A gloved hand draws a gate's spring bolt with this part and turns it to park it open. The bolt is 8 mm thick with a 5 mm hole straight across it, and it slides inside a barrel of 14 mm outside diameter. The part stands out through a slot 5.8 mm wide in the barrel's wall, and the slot's ends stop it. The bolt's axis runs 7 mm above the middle of a 25 mm wide rail, and the part points level across that rail when the bolt is shut. Measured from the bolt's axis, nothing may stick out past the bolt's far side at 4 mm. It can only go in once the bolt is in the barrel, and from then on it keeps the bolt there. A hand pulls with up to 50 N, in rain and mud. Four per carrier make 240 a year.

Since the handle goes in last, through a slot, it must fix itself from outside. A plain stem pressed into the bolt does that without a thread that could shake loose.

- **Stem:** 5.03 mm for the 5 mm hole. It sits 7.5 mm deep and ends 0.5 mm short of the bolt's far side. A 50 N pull at the knob bends it to about 66 MPa.
- **Gap:** the knob starts 13.5 mm from the bolt's axis, 1 mm past the rail's edge, because its 8 mm radius reaches below the rail's top.
- **Knob:** 16 mm across and 14 mm long, with its edges well chamfered for a glove.

Knob and stem are one piece, turned and parted from 16 mm bar. Stainless 303 cuts freely and needs no paint, which would wear off in the slot. Tumbling smooths the edges for the hand.

The model, in FreeCAD:

```python
"""Latch handle. Origin: the middle of the stem's inner end, 3.5 mm beyond the bolt's axis; z runs along the stem to the knob, level when the bolt is shut."""

import FreeCAD as App
import Part
from FreeCAD import Vector

STEM_D = 5
KNOB_D = 16
KNOB_L = 14
STEM_L = 17

stem_r = STEM_D / 2 + 0.015
knob_r = KNOB_D / 2
top = STEM_L + KNOB_L

# Corners (r, z) of the half section, chamfers included
LATCH_HANDLE = [
    (0, 0),
    (stem_r - 0.5, 0),
    (stem_r, 0.5),
    (stem_r, STEM_L),
    (knob_r - 2, STEM_L),
    (knob_r, STEM_L + 2),
    (knob_r, top - 3),
    (knob_r - 3, top),
    (0, top),
]
points = [Vector(r, 0, z) for r, z in LATCH_HANDLE]

half_section = Part.Face(Part.makePolygon(points + points[:1]))

result = half_section.revolve(Vector(0, 0, 0), Vector(0, 0, 1), 360)
Part.show(result)
```
